In a two-stage planetary gearbox, one part collects the first stage's torque and drives the second. Positions are along the axis, from the motor-side face of the first planets.

- First row: three planets from 0 to 7 mm, with 4.1 mm bores, on a circle of 14.7 mm radius.
- Second row: three planets from 11 to 18 mm, on the same radius. They have 30 teeth of module 0.7, 20°, shifted by −0.3, inside a ring of 72 teeth. The next part begins at 18.5 mm.
- The ring's teeth leave a radius of 24.4 mm free.
- The motor's shaft, 3.175 mm across, ends at 9.6 mm and may centre this part.
- Peak torque is 0.8 N m, at about 500 rpm in normal running.
- Sealed and greased; 8,000 a year.

Only 4 mm separates the two rows, so I make disc, pins and second sun in one piece. The disc is 3.2 mm thick and 41 mm across, with 0.4 mm to the planets on either side.

The three pins are 4 mm across. At 0.8 N m each carries 18 N about 3.9 mm from the disc, which bends it at 11 MPa. The sun has 12 teeth shifted by +0.3, and each planet loads it with about 60 N. With a form factor of 0.3 that is some 40 MPa at the tooth root. Plain acetal would be close to its limit there, so I choose nylon with 30 per cent glass.

A 3.26 mm bore runs on the last 2.2 mm of the motor's shaft and centres the part. In the mould the disc and sun lie in one half and the pins in the other.

CAD program (FreeCAD, mm):

```python
"""First carrier. The brief's zero, the motor-side face of the first planets, is at z = -37 here; +z points away from the motor."""

import math
import FreeCAD as App
import Part
from FreeCAD import Vector

DRAFT = 0.6  # degrees, on bosses and ribs
MODULE = 0.7
SUN_TEETH = 12
PLANET_TEETH = 30
GEAR_SHIFT = 0.3
GEAR_W = 7
ORBIT = MODULE * (SUN_TEETH + PLANET_TEETH) / 2
PLANET_SPOTS = [(ORBIT * math.cos(math.radians(a)), ORBIT * math.sin(math.radians(a))) for a in (0, 120, 240)]
STAGE_Z = (-37, -26)  # where each row of planets begins
CARRIER_D = 41


def tan(degrees):
    return math.tan(math.radians(degrees))


def polar(r, degrees):
    return Vector(r * math.cos(math.radians(degrees)), r * math.sin(math.radians(degrees)), 0)


def cone(d, z0, z1, at=(0, 0), draft=DRAFT):
    """A round that is d across at z0 and narrows towards z1."""
    base, axis, h = Vector(*at, z0), Vector(0, 0, z1 - z0), abs(z1 - z0)
    if draft:
        return Part.makeCone(d / 2, d / 2 - h * tan(draft), h, base, axis)
    return Part.makeCylinder(d / 2, h, base, axis)


def gear_outline(teeth, shift, tip, root, thin=0.06):
    """Involute teeth of 20 degrees, the first on +x; thin is taken off each for backlash."""
    alpha, pitch = math.radians(20), MODULE * teeth / 2
    base = pitch * math.cos(alpha)

    def involute(a):
        return math.tan(a) - a

    def half(r):
        thickness = MODULE * (math.pi / 2 + 2 * shift * math.tan(alpha)) - thin
        return math.degrees(thickness / (2 * pitch) + involute(alpha) - involute(math.acos(min(1, base / r))))

    radii = [max(base, root), (max(base, root) + tip) / 2, tip]
    pitch_angle = 360 / teeth
    edges = []
    for k in range(teeth):
        at = k * pitch_angle
        rise = [polar(r, at - half(r)) for r in radii]
        fall = [polar(r, at + half(r)) for r in reversed(radii)]
        gap = [
            fall[-1],
            polar(root, at + half(root)),
            polar(root, at + pitch_angle - half(root)),
            polar(radii[0], at + pitch_angle - half(root)),
        ]
        edges += [Part.Arc(*rise).toShape(), Part.makeLine(rise[-1], fall[0]), Part.Arc(*fall).toShape()]
        edges += [Part.makeLine(a, b) for a, b in zip(gap, gap[1:]) if a.distanceToPoint(b) > 1e-6]
    return Part.Face(Part.Wire(edges))


def gear(teeth, shift, z0, z1):
    pitch = MODULE * teeth / 2
    outline = gear_outline(teeth, shift, pitch + MODULE * (1 + shift), pitch - MODULE * (1.25 - shift))
    return outline.translated(Vector(0, 0, z0)).extrude(Vector(0, 0, z1 - z0))


def make_first_carrier():
    """Carries the first planets on its pins, and is the sun of the second row."""
    back, front = STAGE_Z[0] + GEAR_W + 0.4, STAGE_Z[1] - 0.4
    carrier = cone(CARRIER_D, back, front)
    sun = gear(SUN_TEETH, GEAR_SHIFT, front, STAGE_Z[1] + GEAR_W + 0.2)
    pins = [cone(4, back, STAGE_Z[0] + 0.3, at, 0) for at in PLANET_SPOTS]
    carrier = carrier.multiFuse([sun] + pins).removeSplitter()
    bore = cone(3.26, back, STAGE_Z[1] + GEAR_W + 1, draft=-DRAFT)
    return carrier.cut(bore).removeSplitter()


result = make_first_carrier()
Part.show(result)
```
